This deck lies on the four arms of a quadcopter and carries everything between nose and tail. From the aircraft's centre, with x forward, the arms leave at 45 degrees and are 14 mm wide, with M3 screws at 21.6, 38.9 and 58 mm along each. Posts with M3 threads stand at x = 78 and x = -88, 14 mm either side of the centreline. A video transmitter is screwed down on a 30.5 mm square centred at x = -63. The arms are 6 mm thick, with a 3 mm plate beneath, and each rotor pulls up 40 N at 213.5 mm. A battery deck above presses down with up to 62 N, of which each end pair of posts takes at most a quarter. Yearly need: 15,000.

One flat plate can take every mounting, so I stamp it from 3 mm 6061-T6 and tumble it. All holes are 3.2 mm, large enough to punch in this sheet.

Four 14 mm tongues lie on the arms and end at 65 mm. They form the upper half of a sandwich with the plate below: at the second screw, 40 x 174.6 / 9 = 776 N passes through 10.8 x 3 mm, which is 24 MPa.

Forward, the deck narrows to 28 mm and widens again to 38 mm round the posts. A 32 x 14 mm window saves mass there and leaves two 7 mm rails. A quarter of 62 N at the front posts, 44 mm beyond the window's inner end, gives 682 N mm on 21 mm³, or 32 MPa. The rear is 42 mm wide to take the transmitter, with a 22 x 20 mm window between its screws.

The part in CadQuery (millimetres):

```python
"""Lower deck."""

import math
import cadquery as cq

ARM_ANGLES = {"front left": 45, "front right": -45, "rear right": -135, "rear left": 135}
DECK_T = 3
M3_CLEAR = 3.2
ARM_W = 14
STACK_PITCH = 30.5  # standard 30.5 x 30.5 M3 pattern of flight controllers and transmitters
POST_PITCH, BOLT_AT, LOBE_END = 55, 58, 65
ARM_HOLES = [STACK_PITCH / math.sqrt(2), POST_PITCH / math.sqrt(2), BOLT_AT]
FRONT_POST_X, REAR_POST_X, END_POST_Y, EAR = 78, -88, 14, 5
NOSE_X, TAIL_X = FRONT_POST_X + EAR, REAR_POST_X - EAR
DECK_HALF = 21
NOSE_HALF = 14
DECK_WINDOWS = [(50, 32, 14), (-63, 22, 20)]  # x, length, width
SPARE_HOLE = (-58, 17)
STACK_HOLES = [(a * STACK_PITCH / 2, b * STACK_PITCH / 2) for a in (1, -1) for b in (1, -1)]
END_POSTS = [(x, b * END_POST_Y) for x in (FRONT_POST_X, REAR_POST_X) for b in (1, -1)]
VTX_X = -63


def outline(corners):
    """A flat shape through corners (x, y, radius), anticlockwise."""
    shape = cq.Sketch().face(cq.Wire.makePolygon([cq.Vector(x, y, 0) for x, y, _ in corners], close=True))
    for x, y, radius in corners:
        if radius:
            shape = shape.reset().vertices(cq.selectors.NearestToPointSelector((x, y, 0))).fillet(radius)
    return shape.reset()


def both_sides(half):
    """The corners of the left half, nose to tail, and their mirror image."""
    return half + [(x, -y, radius) for x, y, radius in reversed(half)]


def turned(along, across, angle):
    """Where a point of the arm at that angle lies in the plan."""
    c, s = math.cos(math.radians(angle)), math.sin(math.radians(angle))
    return along * c - across * s, along * s + across * c


def lobe(angle):
    """The round end of a plate's tongue along an arm."""
    return [(*turned(LOBE_END, side * ARM_W / 2, angle), ARM_W / 2 - 1) for side in (-1, 1)]


CROTCH = ARM_W / math.sqrt(2)  # where the edges of two neighbouring arms cross
ARM_SCREWS = [turned(at, 0, angle) for at in ARM_HOLES for angle in ARM_ANGLES.values()]
VTX_HOLES = [(VTX_X + x, y) for x, y in STACK_HOLES]

half = [(NOSE_X - 4, 6, 4), (NOSE_X, 9, 3), (NOSE_X, END_POST_Y + EAR, 4.5), (FRONT_POST_X - 4, END_POST_Y + EAR, 4), (FRONT_POST_X - 9, NOSE_HALF, 5),
        (NOSE_HALF + CROTCH, NOSE_HALF, 4), *lobe(45), (DECK_HALF - CROTCH, DECK_HALF, 4), (CROTCH - DECK_HALF, DECK_HALF, 4), *lobe(135),
        (-DECK_HALF - CROTCH, DECK_HALF, 3), (REAR_POST_X, DECK_HALF, 4), (TAIL_X, END_POST_Y + 2, 4)]
deck = cq.Workplane("XY").placeSketch(outline(both_sides(half))).extrude(DECK_T)

for x, length, width in DECK_WINDOWS:
    deck = deck.cut(cq.Workplane("XY").center(x, 0).rect(length, width).extrude(DECK_T).edges("|Z").fillet(4))

holes = (
    cq.Workplane("XY")
    .pushPoints([*ARM_SCREWS, *END_POSTS, *VTX_HOLES, *[(SPARE_HOLE[0], side * SPARE_HOLE[1]) for side in (1, -1)]])
    .circle(M3_CLEAR / 2)
    .extrude(DECK_T)
)

result = deck.cut(holes)
```
